The electronics of an underwater vehicle hang from its front flange on one plate, which must also pass 28 W from the power converter into that flange. Positions are x right and y up, seen from the front, from the hull's axis.

- Flange in front: flat aluminium rim, 83 mm inside. Its four M3 screws go on into rods behind the plate, at radius 44.5, at 60, 120, 240 and 300 degrees.
- Converter behind: 61 wide, 57.9 high, centre at (0, -4), with M3 threads at x ±25.4 and 24.15 above and below that centre.
- Deck behind: two M3 screws from the front at (±36.5, -11).
- Camera bracket in front: 2.5 mm thick, held by two M3 x 6 screws at (24, ±6.5).
- Camera and servo leads pass through in a grommet made for a 12 mm hole.

The hull's bore is 112 mm, and it is dry inside. Build rate: 200 a year.

Heat decides the thickness. In 4 mm of 5052, the path from the converter's middle to the flange's rim is about 0.2 K/W, so 28 W costs some 6 K. A 1.5 mm sheet would cost about 15 K. Flat 5052-H32 plate is laser-cut, and its screw holes are drilled.

The disc is 100 mm across. That covers the rim outward from 83 mm, and leaves 6 mm to the hull's wall. Rods, deck and converter get 3.4 mm clearance holes.

The bracket's screws are different: the converter covers their back, so no nut fits there. Those two holes are tapped M3. The 6 mm screws go 3.5 mm into the 4 mm plate and stop short of the converter.

The 12 mm lead hole sits at (0, 33.5), between the converter's top edge at 25 and the flange's rim at 41.5, so the grommet's lip touches neither.

The model, in build123d:

```python
"""Bow disc."""

import math
from build123d import *

M3_CLEAR = 3.4
BOW_DISC_D, BOW_PLATE = 100, 4  # leads the heat of the converter, and of the motor drivers on the deck, into the wet flange; all its joints have thermal paste
TIE_ROD_R, TIE_ROD_ANGLES = 44.5, (60, 120, 240, 300)
TIE_RODS = [(TIE_ROD_R * math.cos(math.radians(a)), TIE_ROD_R * math.sin(math.radians(a))) for a in TIE_ROD_ANGLES]
GROMMET_HOLE = 12
BOW_GROMMET = (0, 33.5)
DECK_SCREW_X = 36.5
DECK_SCREW_DROP = 11
CONVERTER_AT = (0, -4)
CONVERTER_HOLES = [(x, y) for x in (-25.4, 25.4) for y in (-24.15, 24.15)]
CONVERTER_SCREWS = [(CONVERTER_AT[0] + x, CONVERTER_AT[1] + y) for x, y in CONVERTER_HOLES]
SERVO_BRACKET_SCREWS = [(24, -6.5), (24, 6.5)]
DECK_SCREWS = [(k * DECK_SCREW_X, -DECK_SCREW_DROP) for k in (-1, 1)]

with BuildPart() as disc:
    with BuildSketch():
        Circle(BOW_DISC_D / 2)
        for places, size in ((TIE_RODS + DECK_SCREWS + CONVERTER_SCREWS, M3_CLEAR), (SERVO_BRACKET_SCREWS, 3), ([BOW_GROMMET], GROMMET_HOLE)):
            with Locations(*places):
                Circle(size / 2, mode=Mode.SUBTRACT)
    extrude(amount=BOW_PLATE)

result = disc.part
```
